Lower half of an electronics case that slides backward on to a pedestal. Datum: middle of the case, pedestal top; x right, y back, z up, mm.

- Tab to grip: centred x -2, 34.6 wide and 1.8 thick at y 25; sides and underside taper 0.6° to its front at y -22. Free beside it: 3.7, and 2.8 in under its edges, down to z -3.2.
- Dock on the tab: 21.2 wide, 10 high, from y 0 back.
- Catch window in the tab: x -5.4, 9 wide, y -17.8 to -13.8. Screwdriver release from the front.
- Cover: 73.6 x 44, meets at z 10.3. Loops 10 wide, 1.5 thick, reach z 5 at (23.3, ±22) and (-36.8, 0); eyes 4.2 wide, z 7.6 to 13.8.
- Board: underside z 14.7; 2.2 holes at (-29, ±15), (19, 15), (19, -4).
- Connector below it: 15.24 x 2.54, centre (-2, -2.7), bottom z 1.9.

Leaning lifts one tab edge's grip with 50 N. Heat 2.5 W at most; IP20. 10,000 yearly.

This is a thin box with many snaps, so it is moulded in PC-ABS V0 with 1.5 mm walls.

- Four claws, each 7 mm long, reach 1.65 mm under the tab and follow its taper with 0.15 mm play. At 50 N, two claws carry 25 N each; at the toe's tip that gives 25 x 1.8 / (7 x 1.2² / 6) = 27 MPa in its 1.2 mm thick root. Windows above the toes let the core form them without slides.
- A tongue in the floor drops a 0.7 mm barb into the tab's window. Lifting it strains it by 1.5 x 1.5 x 0.7 / 10.7² = 1.4 %. A notch under the front wall lets the screwdriver reach its bevelled tip.
- A bay open to the back takes the dock with 0.2 mm play.
- A low cradle holds the connector's body within 0.15 mm, so its pins meet their socket.
- Four posts with 1.8 mm pins locate the board.
- Three barbs take the cover's loops.
- Slots 1.1 mm wide let air in low and keep fingers out.

The model, in CadQuery:

```python
"""Module base."""

import cadquery as cq
from math import radians, tan

DRAFT = 0.6
PLAY = 0.2
BARB = 0.7
DEPTH = 50
BACK = DEPTH / 2
TAB_X = 8
TAB_W = 34.6
TAB_T = 1.8
CLAW_Y = 10
CLAW_L = 7
NOTCH_X, PRY_W = (4.6, 22.2), 6  # under the module's front wall; a screwdriver in the first lifts its catch
TONGUE_Y, TONGUE = -17.6, (8, 12.5)  # catch in the module's floor
DOCK_Y = 0
DOCK_W = 21.2
MODULE_X = 10
MODULE_L = 73.6
MODULE_W = 44
MODULE_R = 2
SHELL = 1.5
SEAM_Z = 10.3
VENT_PITCH = 2.54
VENT_W = 1.1
LOW_VENT = (3.3, 8.8)
LOOP_X, LOOP_W, LOOP_Z, EYE_W, EYE_Z = 23.3, 10, 5, 4.2, (7.6, 13.8)
VENT_X, MARK_X = LOOP_X - 9 * VENT_PITCH, LOOP_X - 15 * VENT_PITCH
BOARD_T = 1.6
BOARD_Z = 14.7
BOARD_TOP = BOARD_Z + BOARD_T
POSTS, POST_D, POST_PIN = ((-29, -15), (-29, 15), (19, 15), (19, -4)), 3.6, 1.8
LINK_Z = 3.2
LINK_PITCH = 2.54
POLES = 6
TAIL_AT = (TAB_X - MODULE_X, -5.5)
LINK_BEND = 1.5
LOOP_PLACES = [cq.Location((LOOP_X, -MODULE_W / 2, 0)),
               cq.Location((LOOP_X, MODULE_W / 2, 0), (0, 0, 1), 180),
               cq.Location((-MODULE_L / 2, 0, 0), (0, 0, 1), -90)]  # y runs into the wall


def block(x0, x1, y0, y1, z0, z1):
    """A box between its faces."""
    center = ((x0 + x1) / 2, (y0 + y1) / 2, (z0 + z1) / 2)
    return cq.Workplane("XY", origin=center).box(abs(x1 - x0), abs(y1 - y0), abs(z1 - z0))


def lean(length):
    return length * tan(radians(DRAFT))


def drafted(z, u, v, depth):
    """A prism that stands at that height, between u and v at its root, and narrows by the draft."""
    return (
        cq.Workplane("XY", origin=(sum(u) / 2, sum(v) / 2, z))
        .rect(u[1] - u[0], v[1] - v[0])
        .extrude(depth, taper=DRAFT)
    )


def module_room(mouth, floor):
    """The hollow of the base, between those heights."""
    outline = cq.Sketch().rect(MODULE_L - 2 * SHELL, MODULE_W - 2 * SHELL).vertices().fillet(MODULE_R - 1)
    return (
        cq.Workplane("XY", origin=(0, 0, mouth))
        .placeSketch(outline)
        .extrude(floor - mouth, taper=DRAFT)
        .faces("<Z").edges().fillet(0.4)
    )


def vents(plane, half, places, span):
    """Slots through both of the opposite walls."""
    return (
        cq.Workplane(plane)
        .pushPoints([(u, sum(span) / 2) for u in places])
        .slot2D(span[1] - span[0], VENT_W, 90)
        .extrude(half + 1, both=True)
    )


def base_barb(back):
    barb = drafted(EYE_Z[0] + PLAY, (PLAY - EYE_W / 2, EYE_W / 2 - PLAY), (back - BARB, back + 1.3),
                   EYE_Z[1] - EYE_Z[0] - 2 * PLAY)
    bevel = (
        cq.Workplane("YZ")
        .polyline([(0, SEAM_Z - 3), (back + 0.1, EYE_Z[1]), (0, EYE_Z[1])]).close()
        .extrude(EYE_W, both=True)
    )
    return barb.cut(bevel)


def claw_inset(y):
    """How far the claw at y closes in on the drafted tab, which it clears by 0.15."""
    return lean(BACK - y - CLAW_L / 2) - 0.15


tab, back, tip = TAB_X - MODULE_X, SHELL + 0.15, SHELL + 1.1 - MODULE_W / 2

base = (
    cq.Workplane("XY")
    .box(MODULE_L, MODULE_W, SEAM_Z, centered=(True, True, False))
    .edges("|Z").fillet(MODULE_R)
    .faces("<Z").edges().fillet(0.8)
    .cut(module_room(SEAM_Z, SHELL))
)
along = [VENT_X + n * VENT_PITCH for n in [*range(-13, -6), *range(-5, 7), 12, 13]]
across = [n * VENT_PITCH for n in [*range(-7, -2), *range(3, 8)]]
base = base.cut(vents("XZ", MODULE_W / 2, along, LOW_VENT)).cut(vents("YZ", MODULE_L / 2, across, LOW_VENT))
base = base.cut(block(MARK_X - 0.6, MARK_X + 0.6, -MODULE_W / 2, 0.4 - MODULE_W / 2, 0, LOW_VENT[1] + 0.4))

# a recess and a barb for each of the cover's loops
backing = drafted(SHELL, (-LOOP_W / 2 - 1.4, LOOP_W / 2 + 1.4), (1, back + 1.4), SEAM_Z - SHELL)
recess = (
    block(-LOOP_W / 2 - PLAY, LOOP_W / 2 + PLAY, 0, back, LOOP_Z - PLAY, SEAM_Z)
    .union(block(-EYE_W / 2 + PLAY, EYE_W / 2 - PLAY, 0, 0.5, 0, LOOP_Z))
    .union(block(-0.5, 0.5, 0, 0.9, 1.2, LOOP_Z - 0.8))
)
barb = base_barb(back)
for place in LOOP_PLACES:
    base = (
        base.union(backing.val().moved(place))
        .cut(recess.val().moved(place))
        .union(barb.val().moved(place))
    )

# four claws under windows grip the pedestal's tab
for s in (-1, 1):
    for y in (-CLAW_Y, CLAW_Y):
        slim = claw_inset(y)
        at = (tab + s * (TAB_W / 2 - slim), y, 0)
        claw = block(0, s * SHELL, -CLAW_L / 2, CLAW_L / 2, slim - TAB_T - 1.2, 0).union(
            block(-s * 1.8, 0, -CLAW_L / 2, CLAW_L / 2, slim - TAB_T - 1.2, slim - TAB_T))
        window = block(-s * 2, 0, -CLAW_L / 2 - PLAY, CLAW_L / 2 + PLAY, 0, SHELL)
        base = base.union(claw.translate(at)).cut(window.translate(at))

for x in NOTCH_X:
    notch = block(-PRY_W / 2, PRY_W / 2, 0, SHELL + PLAY, 0, BARB)
    base = base.cut(notch.translate((x - MODULE_X, -MODULE_W / 2, 0)))

# a tongue in the floor catches in the tab; its tip is bevelled for the screwdriver
tongue_x = NOTCH_X[0] - MODULE_X
gap = block(-TONGUE[0] / 2 - 1, TONGUE[0] / 2 + 1, -1, TONGUE[1], 0, SHELL + 0.5).translate((tongue_x, tip, 0))
tongue = (
    cq.Workplane("YZ", origin=(tongue_x, 0, 0))
    .polyline([(tip, SHELL), (tip, BARB), (tip + 1, 0), (TONGUE_Y, 0), (TONGUE_Y, -BARB),
               (TONGUE_Y + 0.8, -BARB), (TONGUE_Y + 3.3, 0),
               (tip + TONGUE[1], 0), (tip + TONGUE[1], SHELL)])
    .close()
    .extrude(TONGUE[0] / 2, both=True)
)
base = base.cut(gap).union(tongue)

# the bay for the dock, a cradle that holds the link header in line with it, and posts for the board
base = base.cut(block(tab - DOCK_W / 2 - PLAY, tab + DOCK_W / 2 + PLAY, DOCK_Y - PLAY, MODULE_W / 2, 0, SEAM_Z))
cradle, header = [
    cq.Workplane("XY", origin=(tab, TAIL_AT[1] + LINK_BEND + LINK_PITCH / 2, SHELL))
    .box(POLES * LINK_PITCH + more, LINK_PITCH + more, LINK_Z - SHELL - 0.5, centered=(True, True, False))
    for more in (2.3, 0.3)
]
base = base.union(cradle).cut(header)
post = (
    cq.Workplane("XZ")
    .polyline([(0, 0), (POST_D / 2 + 0.15, 0), (POST_D / 2, BOARD_Z - SHELL), (POST_PIN / 2, BOARD_Z - SHELL),
               (POST_PIN / 2, BOARD_TOP - 0.3 - SHELL), (0, BOARD_TOP - 0.3 - SHELL)])
    .close()
    .revolve(360, (0, 0, 0), (0, 1, 0))
)
for x, y in POSTS:
    base = base.union(post.translate((x, y, SHELL)))

result = base
```
